If a pool cleaner's inlet blocks, this sliding part must let pool water into the suction line, starting at about 0.45 bar. Take the seat's face as zero. The seat is a ring from 33.7 to 34.7 mm across, and pool water lies outside it. Upstream is the bore in which the part slides, 40.1 to 40.4 mm wide. Three ribs in it, reaching in to 37.8 mm at their ends, must stop the part after 5 mm of travel, with their ends 17 mm upstream of the seat.

A spring 36 mm across, of 1.8 mm wire, bears 6 mm upstream of the seat and presses with 16.1 N shut and 19.6 N open. A silicone lip seal, 36.4 mm inside and 2 mm wide, goes round the part. Downstream the seat's hub is 33.5 mm wide, and a pipe end stands 6 mm in. The main flow, 3.8 m³/h of chlorinated water, needs a 25 mm way through. 30,000 a year.

Pool water pushes on the ring between the seat and the sliding bore, 361 mm² to the middle of the seat. Against 16.1 N the jacket lifts at 0.45 bar, as asked, plus whatever the seal's friction adds.

It is a stepped sleeve, 40 mm across and moulded in PVC, since acetal doesn't last in chlorinated water. Skirt and bore lie in one mould half, so no parting line crosses the seat's face. Two jaws form the seal's groove, 2.2 mm wide.

The skirt runs 12 mm upstream of the seat, which leaves 5 mm to the ribs, and it encloses the spring with 0.5 mm to spare. Radial play in the bore is roughly 0.15 to 0.25 mm.

On the face stands a deflector 28 mm across and 3 mm long. It turns the incoming water downstream, and the reaction helps to hold the jacket open. It ends 3 mm short of the pipe.

The model, in FreeCAD:

```python
"""Regulator jacket. Slides in its bore and shuts against the seat; pool water pushes it off. The seat's face lies at z = 439, and z runs downstream"""

import FreeCAD as App
import Part
from FreeCAD import Vector

JACKET_BORE_R = 20.1
JACKET_S = (427, 439)
DEFLECTOR_R, DEFLECTOR_L = 14, 3  # on the jacket's face, inside the seat's hub
LIP_SEAL_R, LIP_SEAL_S = (18.2, 20.65), (434.3, 436.5)
SPRING_SEAT_S = 433
BORE_R = 12.5


def revolved(corners):
    """A section (radius, z) turned about the z axis."""
    points = [Vector(r, 0, z) for r, z in corners]
    face = Part.Face(Part.makePolygon(points + points[:1]))
    return face.revolve(Vector(0, 0, 0), Vector(0, 0, 1), 360)


(s0, s1), (g0, g1), skirt, root = JACKET_S, LIP_SEAL_S, JACKET_BORE_R - 0.1, LIP_SEAL_R[0]
jacket = revolved([
    # The deflector turns downstream the water that passes the seat, so that it holds the jacket open
    (DEFLECTOR_R + 1, s1), (DEFLECTOR_R, s1 + 1), (DEFLECTOR_R - 0.1, s1 + DEFLECTOR_L), (BORE_R, s1 + DEFLECTOR_L), (BORE_R + 0.1, s1 - 2),
    (root - 2.4, s1 - 2), (root - 2.3, SPRING_SEAT_S), (skirt - 1.5, SPRING_SEAT_S), (skirt - 1.35, s0), (skirt - 0.4, s0), (skirt - 0.15, s0 + 0.5),
    (skirt - 0.05, g0), (root, g0), (root, g1), (skirt, g1), (skirt, s1 - 0.6), (skirt - 0.6, s1),
])

result = jacket
Part.show(result)
```
